- Lies on top of one bank of an air-cooled flat-four engine and makes the cooling air rise through the cylinder fins. One per bank; 12 a year.
- Datum: the crankshaft line, and the front cylinder of the right bank.
- Right cylinders are centred at 0 and 160 mm aft; left ones at 35 mm forward and 125 mm aft.
- Each cylinder has two M6 bosses, 247 and 355 mm out from the crankshaft, with tops level with the fins.
- The finned barrel spans 137 to 220 mm out; the finned head, 241 to 365 mm.
- The crankcase side is at 115 mm. A rear baffle stands 250 mm aft, its top level with the fins.
- A bulkhead in the upper cowl stands 110 mm forward, its lower edge 6 mm above the fins. The cowl slides on from behind, the last 300 mm straight forward. The engine's mount ears begin 122 mm forward.
- A rubber strip will close the gap from the outer edge to the cowl.
- Hot air, oil mist and engine vibration.

Air takes the easiest way, so the deck must be closed everywhere except over the fins. Rubber or plastic would suffer from the heat; I use 1.52 mm 6061 sheet, laser-cut flat and anodised.

Each cylinder gets two windows. One is 84 × 64 mm over the barrel, the other 78 × 90 mm over the head, where more heat must leave. The strip between them carries the inner screw. Four M6 screws hold the deck. The barrel windows end at the last fin, 220 mm out; another 10 mm would let air slip past it.

The sheet is 276 × 365 mm. It starts 1 mm from the crankcase and stops 5 mm short of the baffle. The banks are staggered by 35 mm, so I place the sheet's middle halfway between the cylinders of both banks taken together. Turned half round, the same part then fits the left side, and one drawing and one spare cover both.

The bare sheet leaks at both ends. The slot at the baffle opens 5 × 276 = 1380 mm², and the 4.5 mm under the bulkhead about 4.5 × 260 = 1170 mm², while the bank's fins have only some 7700 mm² between them. The sheet can't simply grow, as its front edge is 2 mm from the mount ears. So I rivet a silicone strip, 3 mm thick and 30 mm wide, under the rear edge and turn it down against the baffle's front face, where the air presses it on. Its holes are drilled on fitting, since the two banks use opposite ends. A strip hung from the bulkhead would catch on the deck's screw heads and windows whenever the cowl slides on or off. So I glue a soft silicone strip, 12 mm wide and 10 mm high, on top of the deck along its front edge. The deck runs 8.5 mm past the bulkhead's front face, so the bulkhead squeezes this strip by 3.5 mm as the cowl comes home, and the air presses it on. The propeller can push the engine 2 mm forward in its rubber mounts, which still leaves 1.5 mm of squeeze; a strip 10 mm wide would come free.

The part in FreeCAD (millimetres):

```python
"""Cooling deck, as it lies on the right bank; turned half round about z, it fits the left.

x runs out from the crankshaft and y forward. y = 0 is the middle of the four cylinders, 62.5 mm aft of the front right one; z = 0 is the middle of the sheet.
CYLINDER_Y and DECK_Y count from a point 290 mm ahead of the front right cylinder.
"""

import FreeCAD as App
import Part
from FreeCAD import Vector

ROUTED = 7  # radius of the windows' corners
CLEAR = {3: 3.4, 4: 4.5, 5: 5.5, 6: 6.6, 8: 9, 10: 11, 12: 13.5}
CYLINDER_Y = {1: (-450, -290), -1: (-415, -255)}
DECK_X = (116, 392)
DECK_Y = (-535, -170)
HEAD_BOSSES = (132, 240)


def window(x, y, thick, radius=ROUTED):
    """A rectangle from its two spans, with rounded corners and its thickness about z = 0."""
    box = Part.makeBox(x[1] - x[0], y[1] - y[0], thick, Vector(x[0], y[0], -thick / 2))
    corners = [e for e in box.Edges if e.BoundBox.ZLength > thick / 2]
    return box.makeFillet(radius, corners)


def make_plate(shape, thick, holes=(), windows=()):
    """A flat piece about z = 0; a hole is (x, y, d)."""
    drilled = [Part.makeCylinder(d / 2, thick, Vector(x, y, -thick / 2)) for x, y, d in holes]
    return shape.cut(drilled + list(windows))


CASE_HALF = 115
BAFFLE = 1.52

places, half = [y - sum(DECK_Y) / 2 for y in CYLINDER_Y[1]], (DECK_Y[1] - DECK_Y[0]) / 2

# The barrels' windows end at the last fin. The silicone strips at both ends are added on fitting
result = make_plate(
    window(DECK_X, (-half, half), BAFFLE, 5),
    BAFFLE,
    [(CASE_HALF + z, y, CLEAR[6]) for z in HEAD_BOSSES for y in places],
    [window(x, (y - w, y + w), BAFFLE) for x, w in (((136, 220), 32), ((262, 340), 45)) for y in places],
)
Part.show(result)
```
